The lid closes a figure-eight implant housing, and its underside is the fixed half of a valve. Take that underside as z = 0, the dose wheel's axis as x = 0 and the driving axis as x = 4.5 mm.

The housing's lip ends at z = 0. Its outer radii are 4.1 mm about the first axis and 3.05 about the second. Outside the lip is a ledge at z = -0.35, out to radii of 4.4 and 3.35. Both outlines have their waist rounded to a radius of 0.5.

The dose wheel, 3.8 in radius, slides against z = 0 under about 1 mN. It presents a 0.5 mm opening at x = -3.1, within 2°. A 0.31 mm needle fills it from outside.

The driving wheel's hub, 1.26 across, ends at z = -1.15 and may lift only 0.05. Its pin sweeps no nearer than 1.8 to the driving axis.

Flat forceps press with 25 N. The top lies against tissue, and staff must see the wheels through it. Build rate: 200 a year.

Clear cast acrylic lets staff see the wheels. The outer face keeps the sheet's own polish. The ceiling is skimmed by one tool and polished, so the seat on the lip and the valve face are the same plane, and no glue line can lift the lid off the dose wheel.

A skirt 0.3 mm deep surrounds the lip with a 0.05 gap, and stops 0.05 above the ledge. Both gaps take adhesive wicked in from outside. A 0.1 chamfer inside the skirt helps it onto the lip.

The outlet is 1.0 mm across at x = -3.1. The 0.5 opening may then be 0.25 off centre, and 2° is only 0.11.

A stub hangs 1.10 mm down on the driving axis and leaves the hub its 0.05 of lift. At 1.1 across, it passes the dose wheel's rim with 0.15 to spare.

The plate is 0.4 thick. Flat jaws that cover the housing press it straight onto the lip. Its upper edge is chamfered 0.1 for the tissue. The outlet's upper rim lies against the tissue too, and would be a sharp corner there, so it has the same 0.1 chamfer. That opens the outlet to 1.2 at the top and leaves it 1.0 at the valve face.

The part in OpenSCAD (millimetres):

```openscad
// Lid.  z = 0 is the polished ceiling: it seats on the wall's lip, and is the valve face
// for the reservoirs' openings. The stub keeps the driving wheel on its axle.

$fn = 96;
eps = 0.01;

CENTRES = 4.5;
LARGE_OUT_R = 4.4;
LARGE_IN_R = 3.9;
SMALL_OUT_R = 3.35;
SMALL_IN_R = 2.85;
CUTTER_R = 0.5;  // the sharp waist keeps the cutter's radius
FLOOR_Z = 0.5;
LID_T = 0.4;
LIP_W = 0.2;
SKIRT_H = 0.3;  // the lid seats dry on the wall's lip
BOND_GAP = 0.05;  // line of adhesive round each register
LEAD_IN = 0.1;  // chamfer inside the skirt
EDGE_BREAK = 0.1;  // the outer edges lie against tissue
OUTLET_D = 1.0;
STUB_D = 1.1;
END_PLAY = 0.05;  // of each wheel, which is lapped to its height
BOSS_H = 0.1;
CAP_CLEAR = 0.15;
WHEEL_T = 0.8;
COVER_T = 0.2;  // cover of the dose wheel, and cap of the driving wheel
OPENING_R = 3.1;
DISC_T = 1.2;  // under its cap
DISC_Z = FLOOR_Z + BOSS_H;
CAP_Z = DISC_Z + DISC_T;
PIN_Z = CAP_Z + COVER_T;
WHEEL_Z = PIN_Z + CAP_CLEAR;  // the dose wheel is pressed up against the lid, which shuts five of its six openings
COVER_Z = WHEEL_Z + WHEEL_T;
CEILING_Z = COVER_Z + COVER_T;
STUB_L = CEILING_Z - PIN_Z - END_PLAY;

// Arc from angle a to b, without its last point.
function arc(centre, r, a, b) =
    let (n = ceil($fn * abs(b - a) / 360))
    [for (i = [0 : n - 1])
        let (t = a + (b - a) * i / n)
        centre + r * [cos(t), sin(t)]];

// Figure of eight about the two axes, with a rounded waist, grown outwards by grow.
function rounded_lobes(large_r, small_r, waist_r, grow = 0) =
    let (
        l = large_r + waist_r,
        s = small_r + waist_r,
        // directions of the waist's centre from the two axes
        a = acos((l * l + CENTRES * CENTRES - s * s) / (2 * l * CENTRES)),
        b = 180 - acos((s * s + CENTRES * CENTRES - l * l) / (2 * s * CENTRES)),
        x = l * cos(a),
        y = l * sin(a)
    )
    concat(
        arc([CENTRES, 0], small_r + grow, -b, b),
        arc([x, y], waist_r - grow, 180 + b, 180 + a),
        arc([0, 0], large_r + grow, a, 360 - a),
        arc([x, -y], waist_r - grow, 180 - a, 180 - b)
    );

// Solid figure of eight through levels of [z, grow], from the bottom up.
module lobes(large_r, small_r, waist_r, levels) {
    n = len(rounded_lobes(large_r, small_r, waist_r));
    top = len(levels) - 1;
    polyhedron(
        points = [
            for (level = levels)
                for (p = rounded_lobes(large_r, small_r, waist_r, level[1]))
                    [p[0], p[1], level[0]]
        ],
        faces = concat(
            [[for (i = [0 : n - 1]) i]],
            [[for (i = [0 : n - 1]) top * n + n - 1 - i]],
            [for (k = [0 : top - 1])
                for (i = [0 : n - 1])
                    let (j = (i + 1) % n)
                    [k * n + i, (k + 1) * n + i, (k + 1) * n + j, k * n + j]]
        ),
        convexity = 4
    );
}

module housing() {
    lobes(LARGE_OUT_R, SMALL_OUT_R, CUTTER_R, [
        [-SKIRT_H, 0],
        [LID_T - EDGE_BREAK, 0],
        [LID_T, -EDGE_BREAK]
    ]);
}

// Inside of the lid's skirt, round the wall's lip.
module lip_recess(gap) {
    lobes(LARGE_IN_R + LIP_W + gap, SMALL_IN_R + LIP_W + gap, CUTTER_R - gap, [
        [-SKIRT_H - eps, LEAD_IN + eps],
        [-SKIRT_H + LEAD_IN, 0],
        [0, 0]
    ]);
}

module outlet() {
    translate([0, 0, -eps])
        cylinder(d = OUTLET_D, h = LID_T + 2 * eps);
    // the outlet's upper rim lies against tissue too
    translate([0, 0, LID_T - EDGE_BREAK])
        cylinder(r1 = OUTLET_D / 2, r2 = OUTLET_D / 2 + EDGE_BREAK + eps, h = EDGE_BREAK + eps);
}

module lid() {
    difference() {
        housing();
        lip_recess(BOND_GAP);
        translate([-OPENING_R, 0, 0])
            outlet();
    }
    translate([CENTRES, 0, -STUB_L])
        cylinder(d = STUB_D, h = STUB_L + LID_T / 2);
}

lid();
```
